An energy chain lies along the top of a beam and needs a trough to keep it straight. Four troughs in a row make up one machine's length; that is 240 a year.

- Chain: 106 mm wide and 60 high. Its resting run grows to 6,575 mm, its bend reaches 130 mm further, and its fixed end bracket adds 45 mm.
- Bracket: 108 mm wide, held by two M6 screws 96 mm apart, 20 mm from the end of the row. They go on into threads in the beam.
- On one side, a pinion's teeth sweep to 66 mm from the chain's centre line.
- On the other side, rail blocks pass. Their bodies come to 73 mm from that line, and their flanges to 56 mm, with undersides 57.5 mm above the beam.

Fitters reach in here to lay cables.

The neighbours leave a narrow slot, so I fold a U from 2 mm S235 sheet. It is 122 mm wide outside, which clears the pinion by 5 mm and the block bodies by 12 mm. Inside it is 118 mm, which by itself would give the chain 6 mm on each side.

The walls stand 50 mm high, lower than the chain. They have to pass 7.5 mm under the block flanges, and a chain that lies still needs no higher ones.

On the blocks' side that is too much. On the 2 mm floor the chain's top is 62 mm above the beam, 4.5 mm higher than the flanges' undersides, and only 3 mm beside them. With 6 mm of play it could lie 3 mm in their way. So the wall on the blocks' side has a 40 x 5 mm flat bar of S235 inside, bevelled by 4 mm along its top to lead the chain in. It leaves the chain 1 mm on that side, and the flanges then pass 2 mm clear. It stops 50 mm short of the end with the screw holes, to leave room for the bracket, and 10 mm short of the other end. The bar is spot welded in before the tray goes onto the beam. Plastic wouldn't stand the heat when the beam is stress relieved, and once the trays are welded on, a riveting tool has no room between the walls.

Four lengths of 1,690 mm make 6,760 mm, just over the 6,750 mm that run, bend and bracket take up. Only the end tray needs the two 6.6 mm screw holes. I put them in all four, so there is one part to cut and stock.

Two 90 degree bends at 2 mm radius form the U. Its open edges and the bar's ends are broken by 0.5 mm for the fitters' hands and the cables.

The part in FreeCAD (millimetres):

```python
"""Chain tray, drawn on its side.

X points down to the beam, from the walls' top edges; Y runs along the row, toward the fixed bracket; Z points from the pinion's side to the blocks'.
The origin is on the outer face of the wall beside the pinion, at mid-length.
"""

import FreeCAD as App
import Part
from FreeCAD import Vector

PX = Vector(1, 0, 0)
PY = Vector(0, 1, 0)
NX = Vector(-1, 0, 0)
NY = Vector(0, -1, 0)
CLEAR = {3: 3.2, 4: 4.5, 5: 5.5, 6: 6.6, 8: 9, 10: 11, 12: 13.5, 16: 17.5, 20: 22}  # ISO 273
EDGE_BREAK = 0.5  # ground off the open cut edges of large pieces before painting; small pieces are tumbled
CHAIN_TAB, CLAMP_BACK = 45, 25  # an end bracket's length; the clamp's distance from the last link
CLAMP_SCREWS = (-48, 48)
TRAY_WALL = 2
TRAY_LENGTH = 1690
TRAY_FLOOR = 114
GUIDE_BAR, GUIDE_TOP, GUIDE_BEVEL = (40, 5), 4, 4  # flat bar, spot welded inside the wall beside the blocks; its distance from the wall's top edge
GUIDE_SHORT = (10, 50)  # how far it stops from the tray's ends; the bracket stands at the second
TRAY = {"wall": TRAY_WALL, "width": TRAY_LENGTH, "leg": 46, "radius": 2,
        "holes": [(TRAY_FLOOR / 2 + y, TRAY_LENGTH / 2 - CHAIN_TAB + CLAMP_BACK, CLEAR[6]) for y in CLAMP_SCREWS], "open edges": (PY, NY, NX)}


def block(xs, ys, zs):
    return Part.makeBox(xs[1] - xs[0], ys[1] - ys[0], zs[1] - zs[0], Vector(xs[0], ys[0], zs[0]))


def rounded_block(xs, ys, zs, radius):
    """A block with its two long edges at the high x rounded."""
    box = block(xs, ys, zs)
    middle = (ys[0] + ys[1]) / 2
    edges = [e for e in box.Edges
             if abs(e.CenterOfMass.x - xs[1]) < 1e-4 and abs(e.CenterOfMass.y - middle) < 1e-4]
    return box.makeFillet(radius, edges)


def break_edges(part, *ways):
    """All edges of the faces that lie furthest out in each of those ways."""
    outlines = []
    for edge in part.Edges:
        for way in ways:
            reach = max(e.CenterOfMass.dot(way) for e in part.Edges)
            if edge.CenterOfMass.dot(way) > reach - 1e-4:
                outlines.append(edge)
                break
    return part.makeChamfer(EDGE_BREAK, outlines)


sheet = TRAY

wall, half, radius = sheet["wall"], sheet["width"] / 2, sheet["radius"]
bend = radius + wall
depth, height = sheet["leg"] + bend, TRAY_FLOOR + 2 * bend
face = TRAY_FLOOR + 3 * TRAY_WALL  # inside of the wall beside the blocks; the bends' radius equals the wall
inner, foot = face - GUIDE_BAR[1], GUIDE_TOP + GUIDE_BAR[0]

y = half - GUIDE_SHORT[1]
points = [(GUIDE_TOP, inner + GUIDE_BEVEL), (GUIDE_TOP + GUIDE_BEVEL, inner), (foot, inner), (foot, face), (GUIDE_TOP, face)]
profile = Part.makePolygon([Vector(x, y, z) for x, z in points + points[:1]])
guide_bar = Part.Face(profile).extrude(NY * (TRAY_LENGTH - sum(GUIDE_SHORT)))
guide_bar = break_edges(guide_bar, PY, NY)

part = rounded_block((0, depth), (-half, half), (0, height), bend)
part = part.cut(rounded_block((0, depth - wall), (-half, half), (wall, height - wall), radius))
part = break_edges(part, *sheet["open edges"])
for along, y, d in sheet["holes"]:
    part = part.cut(Part.makeCylinder(d / 2, 3 * wall, Vector(depth - 2 * wall, y, bend + along), PX))
part = part.fuse(guide_bar).removeSplitter()

result = part
Part.show(result)
```
